A 40 mm fan hangs under a lifting platform and must draw its air through a pleated hose. With the fan's centre on its inlet face as datum, the hose's axis lies 5.5 mm to one side and 7 mm toward the rear. The hose ends in a cuff 26 mm across, and its pleats are 30 mm. The fan's bore is 37.4 mm, with screw holes on a 32 mm square; two M3 screws, at the front corner on the hose's side and the rear corner opposite, come up from below. When the platform is down, 33 mm remain between the inlet and the plate where the hose starts, and the folded hose needs 22 mm of that. The flow is up to 17 m³/h. We build 200 a year.

Hose and fan are offset and differ in size, so a shallow box has to join them. At 8 mm high it leaves the folded hose 25 mm, 3 mm more than it needs.

The outline is the fan's 40 mm square merged with a 30 mm circle round the hose. From above, a pocket of the fan's own bore goes 6 mm deep, so the blades draw from their full circle. The hose's 26.1 mm hole runs through the full height. It reaches past the fan's bore on one side, where air turns in under the fan's frame. The 2 mm floor holds the cuff, which is bonded in.

The fan's two screws pass through 3.4 mm holes and hold the funnel too. PA12 printed from powder suits 200 small, lightly loaded pieces and needs no mould.

The part in FreeCAD (millimetres):

```python
"""Fan funnel. Under the platform's fan, whose screws hold it; the air hose is bonded into its floor at z = 0.
x and y count from the platform's centre, +x toward the hose's side and +y toward the rear: the fan's centre on its inlet face is at (53, 4, 8)."""

import FreeCAD as App
import Part
from FreeCAD import Vector

SIDES = (1, -1)  # signs for the two screws' opposite corners
CLEAR = {2.5: 2.9, 3: 3.4, 4: 4.5}
SPIGOT_PLAY = 0.1
PAD_FAN, PAD_FAN_AT = dict(size=40, thick=10, pitch=32, bore=37.4, hub=21, hole=3.5), (53, 4)  # the fan, and its centre in x and y; it blows up through the platform
PAD_FAN_SCREWS = [(PAD_FAN_AT[0] + k * PAD_FAN["pitch"] / 2, PAD_FAN_AT[1] - k * PAD_FAN["pitch"] / 2) for k in SIDES]
AIR_HOSE = (24, 30)
AIR_HOSE_AT = (58.5, 11)
AIR_CUFF = 26
FUNNEL_H = 8
FUNNEL_FLOOR = 2


def blind(at, d, depth):
    return Part.makeCylinder(d / 2, depth, Vector(*at, FUNNEL_H - depth))


size = PAD_FAN["size"]
funnel = Part.makeBox(size, size, FUNNEL_H, Vector(PAD_FAN_AT[0] - size / 2, PAD_FAN_AT[1] - size / 2, 0))
funnel = funnel.makeFillet(4, [e for e in funnel.Edges if e.BoundBox.ZLength > FUNNEL_H / 2])
funnel = funnel.fuse(Part.makeCylinder(AIR_HOSE[1] / 2, FUNNEL_H, Vector(*AIR_HOSE_AT, 0))).removeSplitter()
for at, d, deep in ((PAD_FAN_AT, PAD_FAN["bore"], FUNNEL_H - FUNNEL_FLOOR), (AIR_HOSE_AT, AIR_CUFF + SPIGOT_PLAY, FUNNEL_H)):
    funnel = funnel.cut(blind(at, d, deep))
for at in PAD_FAN_SCREWS:
    funnel = funnel.cut(blind(at, CLEAR[3], FUNNEL_H))

result = funnel.removeSplitter()
Part.show(result)
```
